A toy drone has four lift propellers, two of each hand. This one turns anticlockwise, seen from above. One copy sits above its pod and one below, and both blow down.

- Lift about 45 g at 5,060 rpm from 6 mN m.
- It sits on a driver 5.0 mm round with two flats 3.8 mm apart. The flats are on its last 2.6 mm; behind them it is round, 5.1 mm across. The driver ends 0.6 mm short of the propeller's middle plane and has a pilot hole for a 1.4 mm screw along the axis. The driver comes from below on the upper copy and from above on the lower one.
- Under the lower copy the floor is 18 mm below the middle plane; keep at least 10 mm clear.
- Under the upper copy the top of the pod is 10.7 mm below the middle plane, and a screw head on it, 17 mm from the axis, is 9.5 mm below.
- The fuselage side is 77 mm from the axis. Beside the lower copy a skid strut is nearer: about 73 mm from the axis at the height of the blade tips.
- Blades hit furniture and fingers: they should bend, not splinter, and have no sharp edges.
- A parent replaces it, and must be able to tell it from the other hand and see which side is up. Each arm has one raised pip on the side, upper or lower, where this hand belongs, and two on the side for the other hand.
- 200,000 a year, spares not counted.

One moulding can serve above and below if the hub accepts its driver from both sides. The hub is 8 mm high, with a flatted socket in each end and a 1.2 mm web between. Each socket opens through a round mouth, 5.5 mm wide and 1 mm deep, which takes the round part of the driver. The driver fills one socket; the screw's head sits in the other and clamps the web. The flats carry the torque, so the screw only holds the propeller on.

Polypropylene bends in a knock and moulds cheaply. The tool parts along the middle of the blades, and the gate is on the hub, so both blades fill alike and balance.

The diameter is 135 mm, which leaves 9.5 mm to the fuselage and, on the lower copy, about 5.5 mm to the skid strut. Pitch, measured from edge to edge, falls from 27° near the root to 13.5° at the tip, because the tip moves faster. The chord peaks at about 23 mm, 21 mm out. There the trailing edge hangs 7.2 mm below the middle plane and clears the floor by 10.8 mm. On the upper copy it clears the pod by 3.5 mm, so the blades must not hang lower.

Edges are 0.55 mm thick, not sharp. Within 9.5 mm of the axis the blades are 0.6 mm thicker. One raised pip on top of each blade marks hand and upper side.

CAD program (build123d, mm):

```python
"""Propeller A."""

import functools
import math
from bisect import bisect
from build123d import *

DRAFT = 1.0
SMALL_CLEAR = 1.6
PIP_D, PIP_HIGH, PIP_PITCH = 1.2, 0.3, 2.2  # one pip marks hand A and two mark hand B, on each blade's top and on its side of the arm
DRIVER_D = 5.0
DRIVER_FLATS = 3.8
PROP_R, HUB_D, HUB_HALF, HUB_WEB, HUB_MOUTH, ROOT_R = 67.5, 7.6, 4.0, 1.2, 5.5, 9.5
BLADE_LAND, BLADE_PIP_R = 0.55, 7.0
BLADE = [(0, 6.4, -6.4, 2.5, 0, 0.034, 1.2), (5, 6.4, -6.3, 2.4, 9, 0.031, 1.2), (10, 6.4, -8.6, 2.0, 18, 0.022, 1.2),
         (18, 6.2, -14.3, 1.55, 22.5, 0.012, 1.1), (21, 6.1, -14.7, 1.5, 22.5, 0.011, 1.1), (26, 6.0, -13.8, 1.45, 22, 0.011, 1.1),
         (38, 5.7, -11.1, 1.2, 19.5, 0.012, 1.0), (57, 5.1, -7.0, 0.8, 16, 0.014, 0.9), (63, 4.7, -5.5, 0.6, 15, 0.014, 0.9),
         (66, 3.6, -3.6, 0.6, 14, 0.014, 0.9), (PROP_R, 1.5, -0.9, 0.6, 14, 0.014, 0.9)]


def outline(*points):
    return Face(Wire.make_polygon([(x, y, 0) for x, y in points]))


def oblong(x0, x1, y0, y1, r=0):
    face = outline((x0, y0), (x1, y0), (x1, y1), (x0, y1))
    return face.fillet_2d(r, face.vertices()) if r else face


def disc(d, x=0, y=0):
    return Pos(x, y) * Face(Wire.make_circle(d / 2))


def flats(d, across):
    return disc(d) & oblong(-d, d, -across / 2, across / 2)


def prism(sketch, z0, z1, mode=Mode.ADD, on=Plane.XY, draft=DRAFT, edge=0):
    """Extrudes the sketch from z0 to z1 of the plane, narrowing by the draft on the way; edge rounds the far rim."""
    for face in sketch.faces():
        face, way = face if face.normal_at().Z > 0 else -face, (0, 0, abs(z1 - z0))
        solid = Solid.extrude_taper(face, way, draft) if draft else Solid.extrude(face, way)
        if edge:
            solid = solid.fillet(edge, solid.faces().sort_by(Axis.Z)[-1].edges())
        add(on.offset(z0).location * (solid if z1 > z0 else solid.mirror(Plane.XY)), mode=mode)


def posts(places, z0, z1, d, mode=Mode.ADD, on=Plane.XY, draft=DRAFT):
    """Round bosses or cored holes, d across at z0 and narrowing toward z1."""
    high = abs(z1 - z0)
    tip = d / 2 - high * math.tan(math.radians(draft))
    across = on.x_dir * 0.8 + on.y_dir * 0.6  # keeps the round face's seam clear of ribs and walls
    for x, y in places:
        foot = Plane(on.from_local_coords((x, y, z0)), across, on.z_dir * (z1 - z0))
        add(Solid.make_cone(d / 2, tip, high, foot) if draft else Solid.make_cylinder(d / 2, high, foot), mode=mode)


def holes(places, z0, z1, d, on=Plane.XY, draft=0):
    posts(places, z0, z1, d, Mode.SUBTRACT, on, draft)


def pips(hand, x, z0, z1):
    """The pips of hand A or B, in a row across x."""
    count = 1 + "AB".index(hand)
    posts([(x, PIP_PITCH * (k - (count - 1) / 2)) for k in range(count)], z0, z1, PIP_D, draft=3)


def between(rows, x):
    """The row at x, on curves that pass through the given rows and never overshoot them."""
    rates = [[(v - u) / (b[0] - a[0]) for u, v in zip(a, b)] for a, b in zip(rows, rows[1:])]
    slopes = [rates[0], *([2 * p * q / (p + q) if p * q > 0 else 0 for p, q in zip(a, b)] for a, b in zip(rates, rates[1:])), rates[-1]]
    k = min(max(bisect([row[0] for row in rows], x) - 1, 0), len(rows) - 2)
    h = rows[k + 1][0] - rows[k][0]
    t = (x - rows[k][0]) / h
    return [(1 + 2 * t) * (1 - t) ** 2 * a + t * (1 - t) ** 2 * h * p + t * t * (3 - 2 * t) * b + t * t * (t - 1) * h * q
            for a, b, p, q in zip(rows[k], rows[k + 1], slopes[k], slopes[k + 1])]


def blade_surface(rows, x, y):
    """Height of the blade's middle surface; the blade on -x is the one on +x turned half round."""
    _, _, _, rise, pitch, camber, _ = between(rows, min(abs(x), rows[-1][0]))
    return rise + math.copysign(1, x) * y * math.tan(math.radians(pitch)) - camber * y * y


def blades(rows, stations, fatter=0.0):
    sections = []
    for x in stations:
        _, lead, trail, _, _, _, thick = between(rows, abs(x))
        y0, y1 = (trail, lead) if x >= 0 else (-lead, -trail)
        y0, y1, faces = y0 - fatter / 2, y1 + fatter / 2, []
        for way in (1, -1):
            spots = [(y0 + (y1 - y0) * k / 4, (BLADE_LAND + (thick - BLADE_LAND) * (0, 0.85, 1, 0.85, 0)[k]) / 2 + fatter) for k in range(5)]
            faces.append([Vector(x, y, blade_surface(rows, x, y) + way * half) for y, half in spots])
        upper, lower = faces[0], faces[1][::-1]
        sections.append(Wire([Edge.make_spline(upper, parameters=range(5)), Edge.make_line(upper[-1], lower[0]),
                              Edge.make_spline(lower, parameters=range(5)), Edge.make_line(lower[-1], upper[0])]))
    return Solid.make_loft(sections)


def span(radius, count):
    """Stations from tip to tip, closer together where the tips round off."""
    return [radius * math.sin(1.45 * k / count) / math.sin(1.45) for k in range(-count, count + 1)]


@functools.cache
def lift_propeller():
    """Turns anticlockwise, seen from above. The hub takes its driver from either side, so it serves above and below."""
    with BuildPart() as root:
        add(blades(BLADE, [2.5 * k for k in range(-4, 5)], 0.3))
        posts([(0, 0)], -8, 8, 2 * ROOT_R, Mode.INTERSECT, draft=0)
    with BuildPart() as propeller:
        add(blades(BLADE, span(PROP_R, 24)))
        add(root.part)
        posts([(0, 0)], BLADE[0][3] - 0.5, HUB_HALF, HUB_D)
        posts([(0, 0)], BLADE[0][3] - 0.5, -HUB_HALF, HUB_D)
        for way in (1, -1):
            prism(flats(DRIVER_D + 0.1, DRIVER_FLATS + 0.1), way * (HUB_HALF - 1), way * HUB_WEB / 2, Mode.SUBTRACT, draft=0.5)
            holes([(0, 0)], way * HUB_HALF, way * (HUB_HALF - 1), HUB_MOUTH, draft=4)
        holes([(0, 0)], -HUB_WEB, HUB_WEB, SMALL_CLEAR)
    return propeller.part


def marked_propeller(hand):
    _, _, _, rise, _, _, thick = between(BLADE, BLADE_PIP_R)
    with BuildPart() as propeller:
        add(lift_propeller() if hand == "A" else lift_propeller().mirror(Plane.XZ))
        for way in (1, -1):
            pips(hand, way * BLADE_PIP_R, rise + 0.4, rise + thick / 2 + 0.6 + PIP_HIGH)
    return propeller.part


@functools.cache
def make_propeller_a():
    return marked_propeller("A")


result = make_propeller_a()
```
